A rotary sensor has to follow a servo's output shaft without play, and this part links the two. Datum: the sensor's mounting face, z 0, on the common axis.

The sensor's shaft is 3 mm in diameter, ends at z 3.5, and has a flat 1 mm from the axis, from z 0.8 up. Its housing fills the bore up to z 0.8. The output shaft's end is at z 5. In it is a socket 3 mm deep: a slot 4.6×2.2 mm, centred, with a 3.2 mm round eye at its -x end and a 0.3 mm lead-in. At mid travel the sensor's flat faces +y. The bore round everything is 13.4 mm.

The only torque is the sensor's own friction. The sensor is pushed in from below, unseen, and must not go together half a turn out. 1,200 a year; small moulds are allowed.

With almost no torque, the problem is play. A moulding can't hold a tight fit on both shafts by size alone, so I leave 0.2 mm of clearance and add small crush ribs. Four on the tongue and three in the bore stand 0.05 mm into their mates and give way on assembly. Acetal is tough and slippery enough for that, and ribs of 0.4 mm radius are easy in a small mould but slow to machine.

The tongue copies the keyhole, 4.2 x 2 mm with a 3 mm eye, so it enters one way only. It reaches 2.5 mm into the socket, and its end is chamfered to find the way in.

The body is 6 mm across and 3.4 mm high, with 1 degree of draft. It sits from z 1.2 to 4.6, clear of the sensor's housing and of the output shaft. The flatted bore is 2.6 mm deep and grips 2.3 mm of the sensor's shaft.

The model, in build123d:

```python
"""Sensor coupler. Crush ribs on the tongue and in the bore take up the moulding's tolerance, so the sensor follows without play.

Here z = 0 is the lower end of the body, 1.2 mm above the sensor's mounting face."""

from build123d import *

LEAD_IN = 0.3
QUENCH_R = 0.5
SOCKET_L = 4.6
SOCKET_W = 2.2
SOCKET_EYE_D = 3.2
SOCKET_EYE_X = (SOCKET_EYE_D - SOCKET_L) / 2
POT_SHAFT_D = 3
POT_FLAT = 1
COUPLER_D = 6
COUPLER_H = 3.4
COUPLER_BORE_L = 2.6
TONGUE_H = 2.9
COUPLER_PLAY = 0.2
DRAFT = 1
RIB_R, RIB_GRIP, TONGUE_RIB_X, BORE_RIB_PITCH = 0.4, 0.05, 1.1, 1.5


def level(z):
    return Plane.XY.offset(z)


def under(z):
    """The plane at height z, looking down; y is mirrored on it."""
    return Plane(origin=(0, 0, z), x_dir=(1, 0, 0), z_dir=(0, 0, -1))


def keyhole(play=0):
    """The play is left across it, and at each of its ends."""
    length, eye = SOCKET_L - 2 * play, SOCKET_EYE_D - play
    with BuildSketch() as sketch:
        SlotOverall(length, SOCKET_W - play)
        with Locations(((eye - length) / 2, 0)):
            Circle(eye / 2)
    return sketch.sketch


def flatted(d, flat):
    with BuildSketch() as sketch:
        Circle(d / 2)
        with Locations((0, flat + d / 2)):
            Rectangle(d, d, mode=Mode.SUBTRACT)
    return sketch.sketch


def turned(profile, rounded=()):
    """The half section (radius, height) of a round piece; rounded: its corners to be filleted, none on this part."""
    with BuildSketch(Plane.XZ) as sketch:
        Polygon(*profile, align=None)
        for corner in rounded:
            fillet(sketch.vertices().sort_by_distance(corner)[0], QUENCH_R)
    return sketch.sketch


def cutter(profile):
    with BuildPart(mode=Mode.PRIVATE) as tool:
        revolve(turned(profile), Axis.Z)
    return tool.part


def flipped(points):
    return [(x, -y) for x, y in points]


def crush_rib(length):
    return cutter([(0, 0), (RIB_R, 0), (RIB_R, length - RIB_R), (RIB_R / 2, length), (0, length)])


back = RIB_R - RIB_GRIP
bore_ribs = [(i * BORE_RIB_PITCH / 2, POT_FLAT + back) for i in (-1, 1)] + [(0, -POT_SHAFT_D / 2 - back)]
tongue_ribs = [(x, j * (width / 2 - back)) for x, width in ((TONGUE_RIB_X, SOCKET_W), (SOCKET_EYE_X, SOCKET_EYE_D)) for j in (-1, 1)]
with BuildPart() as coupler:
    with BuildSketch():
        Circle(COUPLER_D / 2)
    extrude(amount=COUPLER_H, taper=DRAFT)
    extrude(level(COUPLER_H) * keyhole(COUPLER_PLAY), TONGUE_H)
    chamfer(coupler.edges().group_by(Axis.Z)[-1], LEAD_IN)
    extrude(flatted(POT_SHAFT_D + COUPLER_PLAY, POT_FLAT + COUPLER_PLAY / 2), COUPLER_BORE_L, mode=Mode.SUBTRACT)
    with Locations(level(COUPLER_H)):
        with Locations(tongue_ribs):
            add(crush_rib(TONGUE_H - LEAD_IN))
    with Locations(under(COUPLER_BORE_L)):
        with Locations(flipped(bore_ribs)):
            add(crush_rib(COUPLER_BORE_L))

result = coupler.part
```
